A glider's foam wing panel is moulded as a ribbed shell, open underneath. This part closes it. Coordinates in mm: x aft from the aircraft's nose, y outboard from its centre.

- It bonds to ribs about 86 apart and to a flat ledge round the opening. The ledge's outer corners are (285, 0), (305, 440), (329, 860), (437, 860) and (437, 0).
- Any thickness shows as a step in the airflow or has to be sunk into the foam.
- Servos, their arms and plugs fill x 363–414 at y 246–282 and y 635–671. They must stay reachable.
- Leads leave the panel near x 407, y 8–32.
- A clamp post, 6 in diameter, passes at (301, 12).
- Air load at 6 g is about 315 Pa; damp grass on landing.
- Left and right panels mirror each other. Two per aircraft, 20,000 a year. Mass is critical.

The ribs support this sheet every 86 mm, so it works in tension and can be very thin. Self-adhesive polyester film, 0.075 mm thick, weighs about 11 g per panel, ignores water and needs no separate glue. Its step on the surface is negligible.

At 20,000 a year a cutting die pays, and makes outline and openings in one stroke. Left and right have the same outline mirrored, so one die serves both if the film is fed the other way up.

The outline stays 0.3 mm inside the ledge, so that a slightly misplaced film does not ride up its edge. Two windows leave the servos and plugs open, and a servo can be changed without peeling the film. A third lets the leads out at the root. Their corners have a 1 mm radius, because thin film tears from sharp ones. A 7 mm hole clears the clamp post.

The part in build123d (millimetres):

```python
"""Wing skin. Stuck under a right wing once the leads are laid. The same die cuts the left one from film that is fed the other way up."""

from build123d import *

CLARK_X = (0, 1.25, 2.5, 5, 10, 20, 30, 40, 50, 60, 70, 80, 90, 100)
CLARK_BOTTOM = (3.5, 1.45, 0.7, 0)
WING = [(0, 274, 478, 0), (440, 295, 484, 0), (860, 321, 474, 0)]  # y, leading edge, trailing edge, rise
FLAP_HORN, AILERON_HORN = 247, 636
WING_SCREWS, WING_SCREW_Y = (301, 452), 12
SKIN = 0.075
LEDGE = 4
HOLLOW_REAR = 433
HOLLOW_END = 856
SKIN_HOLE = 7
LEAD_GROOVE = (407, 13, 6.5)  # x, width, depth: a plug and socket lie in it beside a lead
WIRE_R = 1.8
Z_CROSS = 2.8
WING_SERVO_X = 385
SERVO_L = 22.8
SERVO_EARS = 32.3
SERVO_UP = 6.8
SERVO_DOWN = 15.9
SERVO_AXIS = 6.1
ARM_TOP, ARM_T = 15, 1.5
SERVO_MID = SERVO_AXIS - SERVO_L / 2


def between(rows, at):
    """The row of a table at a station, on straight lines."""
    a, b = next((pair for pair in zip(rows, rows[1:]) if at <= pair[1][0]), rows[-2:])
    return [p + (q - p) * (at - a[0]) / (b[0] - a[0]) for p, q in zip(a, b)]


def wing_rod_offset():
    """From the plane of a horn to the middle of the servo arm that drives it."""
    return WIRE_R + Z_CROSS


def servo_ears_y(horn_y):
    return horn_y + wing_rod_offset() + ARM_TOP - ARM_T / 2


def servo_bay(horn_y):
    """Front, rear, inner and outer end of the room that a wing servo, its arm and its plug take."""
    ears, mid = servo_ears_y(horn_y), WING_SERVO_X + SERVO_MID
    return mid - SERVO_EARS / 2 - 0.5, LEAD_GROOVE[0] + LEAD_GROOVE[1] / 2 + 0.5, ears - SERVO_UP - 13, ears + SERVO_DOWN + 0.5


def skin_front(y):
    """Where the flat of the underside begins."""
    _, le, te, _ = between(WING, abs(y))
    return le + (te - le) * CLARK_X[len(CLARK_BOTTOM) - 1] / 100 + 0.5


def skin_outline(gap):
    stations = (gap or -5, WING[1][0], HOLLOW_END + LEDGE - gap)
    rear = HOLLOW_REAR + LEDGE - gap
    return [(skin_front(y) + gap, y) for y in stations] + [(rear, stations[-1]), (rear, stations[0])]


def skin_windows():
    """Front, rear, inner and outer end: one for each servo, and one at the root for their leads."""
    x, width, _ = LEAD_GROOVE
    return [servo_bay(FLAP_HORN), servo_bay(AILERON_HORN), (x - width / 2 - 1, x + width / 2 + 1, 8, 32)]


with BuildPart() as sheet:
    with BuildSketch():
        Polygon(*skin_outline(0.3)[::-1], align=None)
        for x0, x1, y0, y1 in skin_windows():
            with Locations(((x0 + x1) / 2, (y0 + y1) / 2)):
                RectangleRounded(x1 - x0, y1 - y0, 1, mode=Mode.SUBTRACT)
        with Locations((WING_SCREWS[0], WING_SCREW_Y)):
            Circle(SKIN_HOLE / 2, mode=Mode.SUBTRACT)
    extrude(amount=SKIN)

result = sheet.part
```
